The speed controller of a drone's pusher motor lies in the belly over an opening of 44.3 x 66.3 mm, the long side along the flight direction. This part closes the opening and carries the heat into the airstream, which passes below at 17 m/s. From the opening's centre, a frame above offers four screw points 18.5 to each side and 17 fore and aft. The controller's heat face, 28 x 62, rests on the part through a 1 mm pad of 3 W/m K and is pressed down with about 70 N. It gives off about 6 W in cruise and 17 W in a climb, and may run 45 K above the air. One per aircraft makes 100 a year.

A stock finned profile in 6063-T6 gives cover and heat sink in one piece. It is sawn to 66 mm, drilled in a jig and anodised against wet grass.

The base is 44 wide and 1.2 thick. Four fins, 1 thick and 11 deep at a pitch of 8, run along the flight direction so that air passes between them. They stay within 12.5 of the middle, which leaves the edges free for four 2.4 mm screw holes at 37 x 34.

Fins and base offer about 0.0084 m² to the air. With about 64 W/m² K at 17 m/s, that is 1.9 K/W, and the pad adds 0.2. A climb at 17 W then warms the controller by about 35 K and cruise by about 12 K, within the 45 K allowed. The heat transfer figure is an estimate to be tested.

CAD program (OpenSCAD, mm):

```openscad
// Cruise sink. Closes the belly under the cruise controller, with its fins in the airstream: about 2 K/W at 17 m/s.

$fn = 96;

SIDES = [1, -1];  // port, starboard
CRUISE_BAY = [44, 66];
CRUISE_SCREWS = [37, 34];
CRUISE_FINS = 4;
CRUISE_SCREW_PLACES = [for (s = SIDES, t = SIDES) [s * CRUISE_SCREWS[0] / 2, t * CRUISE_SCREWS[1] / 2]];
SINK_T = 1.2;
SINK_FIN = [1, 11];
SINK_PITCH = 8;

// The outline (x, z) of a stock heat sink profile, fins down.
module sink_section(width, count) {
    a = width / 2;
    t = SINK_FIN[0] / 2;
    h = -SINK_FIN[1];
    fins = [
        for (k = [0 : count - 1])
            let (x = (k - (count - 1) / 2) * SINK_PITCH)
                each [[x - t, 0], [x - t, h], [x + t, h], [x + t, 0]]
    ];
    polygon([[-a, 0], each fins, [a, 0], [a, SINK_T], [-a, SINK_T]]);
}

difference() {
    rotate([90, 0, 0])
        linear_extrude(height = CRUISE_BAY[1], center = true)
            sink_section(CRUISE_BAY[0], CRUISE_FINS);
    for (p = CRUISE_SCREW_PLACES)
        translate(p)
            cylinder(r = 1.2, h = 4 * SINK_T, center = true);
}
```
